At the end of a lifting arm's forearm a bearing housing hangs, and the load turns under it. This part joins the two and closes the top of the bearings against dirt. Datum: the joint face with the housing, and the bearing axis.

- Above: the flat underside of a tube 60 mm wide, passing over the axis.
- Below: the housing's flange, 148 mm across and 20 mm thick, with four holes for M8 × 35 screws on a 126 mm circle. Its pilot, 83.6 mm across, rises 4 mm above the datum.
- Inside the pilot's circle, a locknut 58 mm across and the spindle's end rise to 18 mm above the datum and turn.
- Grease enters from the side through an M6 nipple, above the pilot.
- Load: 2.4 kN hanging, with 100 N sideways half a metre below.
- Quantity: 150 a year.

One piece serves as flange and as bearing cap. It is an S355 disc, 148 mm across to match the housing and 23 mm thick. The blank is laser-cut and welded to the tube; only then are the joint face and recess milled, so welding can't tilt the bearing axis.

The recess is 84 mm across and 20 mm deep. Its mouth centres the housing's pilot, and its roof clears the spindle by 2 mm. The 3 mm left above keeps dirt out but isn't meant to carry load. The load passes through the ring outside the recess, where the tube's side walls cross it.

Four M8 threads go through the ring; the screws reach 15 mm into them. The nipple's hole lies midway between two screws at 11.5 mm height, above the pilot, so grease runs into the recess and down through the bearings.

The model, in FreeCAD:

```python
"""Wrist plate."""

from math import cos, radians, sin
import FreeCAD as App
import Part
from FreeCAD import Vector

CORE = {4: 3.3, 5: 4.2, 6: 5, 8: 6.8, 10: 8.5, 12: 10.2, 16: 14}
LEAD_IN = 1
WRIST_NIPPLE_AT, NIPPLE_THREAD = 135, 7  # grease nipples M6
WRIST_FLANGE_D = 148
WRIST_PILOT_D = 84
WRIST_PCD = 126
WRIST_PLATE_T, WRIST_RECESS = 23, 20  # the plate caps the wrist's locknut and bearings


def polar(r, angle):
    return r * cos(radians(angle)), r * sin(radians(angle))


def circle_of(d, count, start=0):
    return [polar(d / 2, start + 360 * k / count) for k in range(count)]


WRIST_SCREWS = circle_of(WRIST_PCD, 4)
GREASE_HOLES = {"Wrist": (WRIST_FLANGE_D, WRIST_PILOT_D, WRIST_NIPPLE_AT, WRIST_PLATE_T / 2)}  # outside, bore, angle, height


def round_bar(d, z0, z1):
    return Part.makeCylinder(d / 2, z1 - z0, Vector(0, 0, z0))


def rims(part, *where):
    """The circular edges about Z that have these diameters and heights."""
    return [e for e in part.Edges if isinstance(e.Curve, Part.Circle) and any(
        abs(2 * e.Curve.Radius - d) < 0.01 and (e.Curve.Center - Vector(0, 0, z)).Length < 0.01 for d, z in where)]


def grease_hole(name):
    """Grease goes in above the upper bearing, and drives the old out through both."""
    outside, bore, angle, z = GREASE_HOLES[name]
    seat = Vector(*polar(outside / 2, angle), z)
    inward = Vector(*polar(-1, angle), 0)
    thread = Part.makeCylinder(6 / 2, NIPPLE_THREAD, seat, inward)
    core = Part.makeCylinder(CORE[6] / 2, (outside - bore) / 2 + LEAD_IN, seat, inward)
    return [thread, core]


plate = round_bar(WRIST_FLANGE_D, 0, WRIST_PLATE_T)
plate = plate.cut(round_bar(WRIST_PILOT_D, 0, WRIST_RECESS))
plate = plate.makeChamfer(LEAD_IN / 2, rims(plate, (WRIST_PILOT_D, 0)))
for x, y in WRIST_SCREWS:
    plate = plate.cut(Part.makeCylinder(8 / 2, WRIST_PLATE_T + 2, Vector(x, y, -1)))
for hole in grease_hole("Wrist"):
    plate = plate.cut(hole)

result = plate
Part.show(result)
```
